- Connects a motor crank to the heel of a robot's foot, and both pushes and pulls.
- Length: 142 mm between the centres of the two ball joints, adjustable at assembly to zero the foot.
- At each end sits a bought rod end with an M6 female thread. Its face is 30 mm from the ball's centre and the thread is 12 mm deep. A 3.2 mm jam nut locks it.
- Peak force 3.7 kN in either direction, reversing with every step.
- Works inside a closed shin, dry.
- 100 a year.

Pushing and pulling ask for different things: buckling sets the shank, and tension sets the thread's root.

An 8 mm round of 42CrMo4, hinged over 142 mm, buckles at π² × 210,000 × 201 / 142² = 20.7 kN, more than five times the load. The tightest section is the 6.2 mm undercut behind each thread: 3,700 / 30.2 = 123 MPa, which quenched and tempered 42CrMo4 bears easily as a single pull.

Reversals are another matter, and they set the threads at M8. M6 has a stress area of 20.1 mm², so the thread would carry 3,700 / 20.1 = 184 MPa. The notch of even a rolled thread makes about three times that, 552 MPa, and the steel endures some 450. The rod would crack at the jam nut. With M8 it is 3 × 3,700 / 36.6 = 303 MPa. The undercut's corners are rounded to 0.6 mm. Even if they notched the steel as badly as a thread does, it would see 3 × 123 = 369 MPa.

The brief's M6 rod ends don't fit this rod. Their designer is asked for the same rod ends with an M8 thread, in a shank 12 mm thick instead of 10, and for M8 jam nuts. The face stays 30 mm from the ball's centre and the thread 12 mm deep, so the rod keeps its length. The room of the thicker shanks, and of the jam nuts, which measure 15 mm over their corners, has still to be checked in the shin, at the heel and beside the motor's crank.

The rod is turned from bar, 102 mm long overall, with 15 mm of rolled M8 thread and a 2 mm undercut at each end. Its shoulders stand 7 mm off the rod ends' faces. The M8 jam nut takes 4 mm of that, and the rest is room to adjust. At nominal length 10 mm of thread is engaged, and 2 mm is left at the bottom for shortening. Half a turn of a rod end moves it 0.625 mm.

The model, in build123d:

```python
"""Short rod."""

import math
from build123d import *

SHORT_ROD = 142
ROD_END = 30
ROD = 8
ROD_THREAD = 17
NUT_ROOM = 7
ADD = Mode.ADD


def sin(degrees):
    return math.sin(math.radians(degrees))


def cos(degrees):
    return math.cos(math.radians(degrees))


def outline(points):
    """A sketch from corners (u, v) or (u, v, radius)."""
    path = []
    for k, p in enumerate(points):
        here, radius = Vector(*p[:2]), p[2] if len(p) > 2 else 0
        back, on = ((Vector(*points[j % len(points)][:2]) - here).normalized() for j in (k - 1, k + 1))
        half = back.get_angle(on) / 2
        reach = radius * cos(half) / sin(half)
        path.append((here + back * reach, here + (back + on).normalized() * (radius / sin(half) - radius), here + on * reach) if radius else (here,))
    return sketch_along(path)


def sketch_along(path):
    edges = []
    for k, part in enumerate(path):
        if len(part) == 3:
            edges.append(Edge.make_three_point_arc(*part))
        if (part[-1] - (following := path[(k + 1) % len(path)][0])).length > 1e-6:
            edges.append(Edge.make_line(part[-1], following))
    return Face(Wire(edges))


def turned(profile, mode=ADD, at=Location()):
    """Revolves corners (radius, z) about Z."""
    revolve(at * (Plane.XZ * outline(profile)), Axis(at.position, Plane(at).z_dir), mode=mode)


length = SHORT_ROD

low, high = ROD_END + NUT_ROOM, length - ROD_END - NUT_ROOM
# M8 thread; the undercut's corners are rounded against fatigue
end = [(0, -ROD_THREAD), (3.1, -ROD_THREAD), (4, 0.9 - ROD_THREAD), (4, -2), (3.1, -2, 0.6), (3.1, 0, 0.6), (ROD / 2, 0)]
with BuildPart() as rod:
    turned([(r, low + z, *bend) for r, z, *bend in end] + [(r, high - z, *bend) for r, z, *bend in end[::-1]])

result = rod.part
```
